- What it does: passes torque from a brass wheel, in which it is pressed, to the next wheel of a servo's gear train. It also forms the bearing for both on a fixed pin.
- Heights from the brass wheel's top face, z 0, in mm.
- Brass wheel: web 1.9 thick below z 0, with a plain hole of 4.97.
- Pin: hardened, 1.5 across, not turning.
- Driven wheel: 34 teeth, module 0.4, shift -0.5, axis 9.0 away, z 0.4 to 2.8.
- End stops for the gear: a ledge at z -1.9 and a brass face at z 3.0.
- Stall torque 0.106 N·m; 620 rpm running free; greased once.
- One per servo, 50,000 servos a year.

The centres fix the teeth: 9.0 mm at module 0.4 makes 45 in all, so 11 here. So few teeth would be undercut, and a shift of +0.5 prevents it while matching the wheel's -0.5. The tip diameter is 5.55 mm.

At stall each tooth takes 0.106 / 0.0022 = 48 N and meets the load three times as often as the wheel's teeth. It also rubs on a hard pin. I therefore use 16MnCr5, turned, reamed and hobbed from bar, then case-hardened.

The hob runs the full length. Below the working teeth the bar is first turned to 5.0 mm, so the teeth continue there as stubs. They press 0.03 mm tight into the brass hole at any angle. The toothed length of 2.8 mm covers the mating wheel and leaves 0.2 mm of end play. The bore is 1.52 mm, for 0.02 mm of play on the pin, and is countersunk at both ends.

The part in build123d (millimetres):

```python
"""Second pinion."""

import math
from typing import NamedTuple
from build123d import *

class Gear(NamedTuple):
    module: float
    teeth: int
    shift: float
    tip_d: float
    face: float
    thinned: float = 0.02  # its share of the backlash


PINION_2 = Gear(0.4, 11, 0.5, 5.55, 2.8)
LARGE_SPIGOT_D = 5
HUB_WEB = 1.9
PRESSURE_ANGLE = 20
BREAK = 0.1
LEAD_IN = 0.3
RUNNING_BORE = 1.52
LOW = (Align.CENTER, Align.CENTER, Align.MIN)
HIGH = (Align.CENTER, Align.CENTER, Align.MAX)


def polar(r, degrees, x=0):
    return x + r * math.cos(math.radians(degrees)), r * math.sin(math.radians(degrees))


def level(z):
    return Plane.XY.offset(z)


def root_d(gear):
    return gear.module * (gear.teeth - 2.5 + 2 * gear.shift)


def tooth_gaps(gear):
    """The gaps between involute teeth, with one tooth on +x."""
    alpha = math.radians(PRESSURE_ANGLE)
    pitch_r = gear.module * gear.teeth / 2
    base_r, root_r, outer_r = pitch_r * math.cos(alpha), root_d(gear) / 2, gear.tip_d / 2 + 0.01
    thickness = gear.module * (math.pi / 2 + 2 * gear.shift * math.tan(alpha)) - gear.thinned

    def involute(angle):
        return math.tan(angle) - angle

    def flank(r):
        half_tooth = thickness / 2 / pitch_r + involute(alpha) - involute(math.acos(min(1, base_r / r)))
        return polar(r, 180 / gear.teeth - math.degrees(half_tooth))

    upper = [flank(root_r + (outer_r - root_r) * k / 4) for k in range(5)]
    lower = [(x, -y) for x, y in upper]
    with BuildSketch() as gap:
        with BuildLine():
            Spline(upper)
            Polyline(upper[-1], (outer_r + gear.module, 0), lower[-1])
            Spline(lower)
            ThreePointArc(lower[0], (root_r, 0), upper[0])
        make_face()
    with BuildSketch() as gaps:
        with PolarLocations(0, gear.teeth, start_angle=180 / gear.teeth):
            add(gap.sketch)
    return gaps.sketch


gear = PINION_2
spigot_d = LARGE_SPIGOT_D
spigot_l = HUB_WEB

with BuildPart() as part:
    Cylinder(gear.tip_d / 2, gear.face, align=LOW)
    Cylinder(spigot_d / 2, spigot_l, align=HIGH)
    chamfer(part.edges().group_by(Axis.Z)[0], LEAD_IN)
    chamfer(part.edges().group_by(Axis.Z)[-1], 2 * BREAK)
    extrude(level(-spigot_l) * tooth_gaps(gear), spigot_l + gear.face, mode=Mode.SUBTRACT)
    with Locations(level(gear.face), level(-spigot_l).reverse()):
        CounterSinkHole(RUNNING_BORE / 2, RUNNING_BORE / 2 + LEAD_IN, None, 90)

result = part.part
```
